When this toy robot raises its arms, a link on the left pushes its hinged head open. The part wanted is the side of the head that the link acts on. Heights are from its seam with the body, y rearward from the middle.
- Link pin: 2 mm, turning, at y 8.5, height 5.7. It pushes up to open the head. When a child presses the coin tray, it pulls down with about 12.5 N.
- Body wall below: 2.5 thick, y ±22.5. The shut head rests on it.
- Face and back panels: inner faces at y ±22.5, 2.5 thick, each with an upright slot 8.5 × 2.7 at height 22.
- Head top: underside at 44, 2.5 thick, slot 12 × 2.7 at y 0.
- Kit screws: 2.3 tapping, 7 long for the panels, 4 long for the top, heads 5.
- Make 50,000 a year.

The pin's pull settles whether wood will do. 12.5 N on a 2 mm pin in 2.5 mm of plywood is 2.5 MPa, and 4.6 mm of wood remains under the hole. So the side is laser-cut from 2.5 mm plywood, with a plain 2.2 mm hole for the pin to turn in.

The panel is 45 × 44 mm, as long as the wall it lands on, so the straight lower edge shares the pull along its length.

Front and back tabs are 8.3 mm long, the top one 11.8 mm. All stand out 2.3 mm, just short of flush, so that the screw heads clamp the neighbours. Each has a 1.8 mm slit that the screw cuts into. Front and back slits go 5 mm past the shoulder, as a 7 mm screw reaches 4.5 mm. The top slit goes only 2 mm, as its 4 mm screw reaches 1.5 mm.

The model, in CadQuery:

```python
"""Left head side, drawn flat: x runs rearward from the middle (the brief's y), y runs up from the seam."""

import cadquery as cq

T = 2.5  # basswood plywood, as sold for model kits
PLAY = 0.2
TAB_OUT = T - PLAY  # short of flush, so that the screw bears on the slotted panel
TAB_R = 0.5
LONG_SLOT = 12
SHORT_SLOT = 8.5
SLIT_IN = 5  # past the tab's shoulder
SHORT_SLIT = 2  # under the head top, for its short screws
CORNER_R = 1
PILOT = 1.8  # slits and holes that a screw cuts into
PIVOT_HOLE = 2.2
DEPTH = 45
HEAD_H = 44
HEAD_PIN_Y = 8.5
HEAD_PIN_H = 5.7


def tab(body, at, angle, slot, slit=SLIT_IN, out=TAB_OUT):
    """A tab on an edge, pointing along angle, for a slot of that length."""
    place = cq.Workplane("XY", origin=(*at, 0)).transformed(rotate=(0, 0, angle))
    tongue = place.rect(2 * out, slot - PLAY).extrude(T).edges("|Z").fillet(TAB_R)
    gap = place.center((out + PLAY - slit) / 2, 0).rect(slit + out + PLAY, PILOT).extrude(T)
    return body.union(tongue).cut(gap)


def panel(width, height):
    return (
        cq.Workplane("XY")
        .box(width, height, T, centered=(True, False, False))
        .edges("|Z")
        .fillet(CORNER_R)
    )


def head_side_blank():
    body = panel(DEPTH, HEAD_H)
    body = tab(body, (-DEPTH / 2, HEAD_H / 2), 180, SHORT_SLOT)
    body = tab(body, (DEPTH / 2, HEAD_H / 2), 0, SHORT_SLOT)
    return tab(body, (0, HEAD_H), 90, LONG_SLOT, SHORT_SLIT)


result = (
    head_side_blank()
    .faces(">Z")
    .workplane(origin=(HEAD_PIN_Y, HEAD_PIN_H, T))
    .hole(PIVOT_HOLE)
)
```
